Needed: the housing of a robot joint's frameless motor, 400 a year. It joins the motor to the gear and holds the rotor's front bearing. Heights are from the gear housing's end face, positive toward the motor; angles are from the brake.

- Gear housing: face out to radius 49 mm, bore 70 mm, four M3 threads on radius 42 mm at 15, 105, 195 and 285 degrees. Screw heads inside the bore end at −4 mm.
- Bearing 20 × 32 × 7 mm, from −2.5 to 4.5 mm. Its outer ring is bonded in.
- Stator 68 mm across and 24 mm long, from 6 mm, bonded in. The air gap to the rotor is 0.5 mm.
- Motor cover: holds the rotor's rear bearing. Its spigot, 68 mm across and 1 mm long, enters the stator bore. It sits on the end at 35.5 mm, with three M2.5 screws on radius 36.25 mm at 30, 150 and 270 degrees.
- A brake star turns at 31 to 33 mm, out to radius 28.5 mm. The motor's 3 mm lead must pass outside it, at 90 degrees.
- Motor torque: 1.3 N m at its peak. The stator's heat must get out.

With 1.3 N m to carry, strength is no issue; concentricity and heat are. Aluminium 6061-T6 conducts well and turns cleanly. The bearing seat (32.02 mm) and the stator bore (68.04 mm) open to the same side, so one clamping cuts both and keeps the 0.5 mm air gap even.

A spigot of 69.96 mm centres the housing in the gear. It reaches 3.5 mm in and stays 0.5 mm off the screw heads there. The flange is 91 mm across and 3 mm thick.

Round the stator the wall is only 2.5 mm. Over the last 10 mm it thickens to a rim of 77 mm outside diameter, which holds the cover's M2.5 threads. The rim can't grow much further: the M3 heads on the flange begin at radius 39.25 mm, and a driver must pass it.

At 90 degrees a slot 5 mm wide and 10 mm deep is milled through the rim, so the lead goes out past the star.

The model, in build123d:

```python
"""Motor housing large. z runs toward the motor, and the gear housing's end face lies at z = 21 (RING_TO); x points to the brake."""

import math
from types import SimpleNamespace
from build123d import *

RING_TO = 21
MOTOR_TURN = 30
TAP_DRILL = {2: 1.6, 2.5: 2.05, 3: 2.5, 4: 3.3, 5: 4.2, 6: 5, 8: 6.8}
PITCH = {2: 0.4, 2.5: 0.45, 3: 0.5, 4: 0.7, 5: 0.8, 6: 1, 8: 1.25}
CLEAR = {2: 2.4, 2.5: 2.9, 3: 3.4, 4: 4.5, 5: 5.5, 6: 6.6, 8: 9}
PILOT = 0.02                         # off a spigot's radius
BRAKE_BODY = 17
BRAKE_KNOB = 22
MOTOR_FROM = 17.5
MOTOR_FLANGE = 24
BOARD_THICK = 1.6
STAR_THICK = 2
WAVE_FITTED = 2.5
MOTOR_LEAD = 90
LEAD_SLOT = 5
RIM = 10


def drive_size(**sizes):
    """A drive's sizes (radii, unless named otherwise), with the levels that follow from them. Bolt circles are (radius, count, thread, length, first angle)."""
    d = SimpleNamespace(**sizes)
    d.floor = MOTOR_FROM + 1 + d.ball[2]
    d.stator_from = d.floor + 1.5
    d.stator_to = d.stator_from + d.stator_length
    d.collar_from = d.stator_to - 4
    d.star_from = d.stator_to + 1
    d.collar_to = d.star_from - WAVE_FITTED
    d.top = d.star_from + STAR_THICK + 2.5
    d.hub_to = d.top + d.ball[2] + 0.5
    d.board = d.hub_to + 5.5
    d.face = d.board + BOARD_THICK
    d.tube_to = d.board + 9
    d.unlock = d.top + 3 + (BRAKE_BODY + BRAKE_KNOB) / 2
    d.lead = (d.stator + d.rim) / 2
    d.cover_bolts = (d.lead, 3, 2.5, 8, 30)
    return d


LARGE = drive_size(name="large", gear=20, ratio=120, rated=87, peak=113, speed=150, tube=7.5, tube_wall=1, roller=(30, 38), spline=35, flex=25.4, boss=16,
                   waist=9.7, seal=21, far=20, end=-54,
                   stator=34, stator_length=24, rotor=16.5, housing=36.5, rim=38.5, flange=45.5, ball=(10, 16, 7), ball_name="6804", ball_ring=11.9, brake=26,
                   clamp=45, sunk=0, spring=(12.3, 15, 0.7), tube_seal=10.5,
                   flex_bolts=(12, 8, 4, 14, 0), far_bolts=(15.5, 8, 4, 10, 22.5), spline_bolts=(31, 12, 3, 12, 0), clamp_bolts=(42.2, 6, 3, 20, 0),
                   motor_bolts=(42, 4, 3, 8, 45))
BELOW = (Align.CENTER, Align.CENTER, Align.MAX)


def post(place, radius, start, end):
    """A cylinder along the z of a place."""
    return Plane(place).location * Pos(0, 0, min(start, end)) * Solid.make_cylinder(radius, abs(end - start)) if isinstance(place,
            Location) else post(place.location, radius, start, end)


def turned(points, angle=360):
    """A body of revolution about z through (radius, z) points."""
    return Solid.revolve(Face(Wire.make_polygon([(r, 0, z) for r, z in points])), angle, Axis.Z)


def tapped(size, depth, spare=None):
    """A blind tapped hole going down from z = 0, with the drill's run-out and point under it."""
    r, floor = TAP_DRILL[size] / 2, depth + (3 * PITCH[size] if spare is None else spare)
    return turned([(0, 1), (size / 2, 1), (size / 2, -depth), (r, -depth), (r, -floor), (0, -floor - r * 0.364)])


def circle_of(bolts):
    radius, count, *_, first = bolts
    return [(radius * math.cos(a), radius * math.sin(a)) for a in (math.radians(first + 360 * k / count) for k in range(count))]


def lathe(points):
    """Revolves a (radius, z) outline in the part being built."""
    revolve(Face(Wire.make_polygon([(r, 0, z) for r, z in points])), Axis.Z)


def through(points, diameter, start, end):
    add([post(Pos(x, y), diameter / 2, start, end) for x, y in points], mode=Mode.SUBTRACT)


def tap_holes(places, size, depth):
    add([place * tapped(size, depth) for place in places], mode=Mode.SUBTRACT)


def motor_housing_outline(d):
    ball = d.ball[1] + PILOT / 2
    return [(ball - 2, MOTOR_FROM), (d.spline - 0.5, MOTOR_FROM), (d.spline - PILOT, MOTOR_FROM + 0.5), (d.spline - PILOT, RING_TO), (d.flange, RING_TO),
            (d.flange, MOTOR_FLANGE), (d.housing, MOTOR_FLANGE), (d.housing, d.top - RIM),
            (d.rim, d.top - RIM), (d.rim, d.top), (d.stator + 0.3, d.top), (d.stator + PILOT, d.top - 0.5), (d.stator + PILOT, d.stator_from),
            (d.stator - 1.5, d.stator_from), (d.stator - 1.5, d.floor), (ball + 0.4, d.floor), (ball, d.floor - 0.4),
            (ball, MOTOR_FROM + 1), (ball - 2, MOTOR_FROM + 1)]


def motor_bolts(d):
    """Seen from the motor, which stands turned on the gear."""
    return circle_of((*d.motor_bolts[:-1], d.motor_bolts[-1] - MOTOR_TURN))


d = LARGE

with BuildPart() as housing:
    lathe(motor_housing_outline(d))
    through(motor_bolts(d), CLEAR[d.motor_bolts[2]], RING_TO, MOTOR_FLANGE)
    tap_holes([Pos(x, y, d.top) for x, y in circle_of(d.cover_bolts)], 2.5, 6)
    with Locations(Rot(0, 0, MOTOR_LEAD) * Pos(d.lead, 0, d.top)):
        Box(2 * LEAD_SLOT, LEAD_SLOT, RIM, align=BELOW, mode=Mode.SUBTRACT)

result = housing.part
```
